- Job: carry the return current, up to 1 A at 925 kHz, from a silver film on a window plate to a coil spring standing above it.
- Heights are from the film, distances from the spring's axis (mm).
- Spring: 0.5 wire, 4.5 outside, pressing with 4.2 N. Its lower end sits at height 3.45, level with its neighbours on the live side. It must stay on this part while the head is open.
- To one side: a ceramic 2.45 high, its edge 2.3 away. The live electrode on its top starts at 3.3 and carries about 85 V rms.
- To the other side: a wall at 3.6. A twisted pair of 0.7 wires passes along the film between wall and part.
- Dry nitrogen, up to 60 °C. 240 a year.

Contact with a silver film asks for silver, which stays conductive at low force. The shape is round, so it is turned from fine silver rod.

The spring needs a seat 4.5 mm wide, but a foot of that width would stand under 0.1 mm from the ceramic and block the wires. So the foot is only 2 mm across. It stands 1.3 mm from the ceramic and 2.3 mm from the live electrode, and leaves 2.6 mm along the wall for the pair. The spring presses it down at 4.2 / 3.14 = 1.3 MPa.

On top a collar 4.5 mm wide and 0.5 mm thick carries the coil at height 3.45. Its underside is 0.5 mm above the ceramic. Its edge is the part's nearest point to the live electrode: 3.3 - 2.25 = 1.05 mm aside and 0.5 mm up, so 1.2 mm through the nitrogen. The peak of 120 V is far below the kilovolts that such a gap holds.

A spigot 3.58 mm across and 1 mm high enters the coil's 3.5 mm bore, so the end coil grips it. A 0.25 mm chamfer leads it in.

CAD program (OpenSCAD, mm):

```openscad
// Ground button. Its slim foot stands 1.3 from the ceramic and 2.3 from the live electrode, and leaves the twisted pair 2.6 along the wall

$fn = 96;

FOIL_T = 0.1;
PIEZO_T = 2.35;  // the ceramic, which lies on a foil of FOIL_T
BUTTON_D = 4.5;
BUTTON_T = 1;
SPIGOT_D = 3.58;
SPIGOT_H = 1;
SPIGOT_LEAD = 0.25;
FOOT_D = 2;  // of a ground button
COLLAR_T = 0.5;
GROUND_T = BUTTON_T + FOIL_T + PIEZO_T;

rotate_extrude()
    polygon([
        [0, 0],
        [FOOT_D / 2, 0],
        [FOOT_D / 2, GROUND_T - COLLAR_T],
        [BUTTON_D / 2, GROUND_T - COLLAR_T],
        [BUTTON_D / 2, GROUND_T],
        [SPIGOT_D / 2, GROUND_T],
        [SPIGOT_D / 2, GROUND_T + SPIGOT_H - SPIGOT_LEAD],
        [SPIGOT_D / 2 - SPIGOT_LEAD, GROUND_T + SPIGOT_H],
        [0, GROUND_T + SPIGOT_H]
    ]);
```
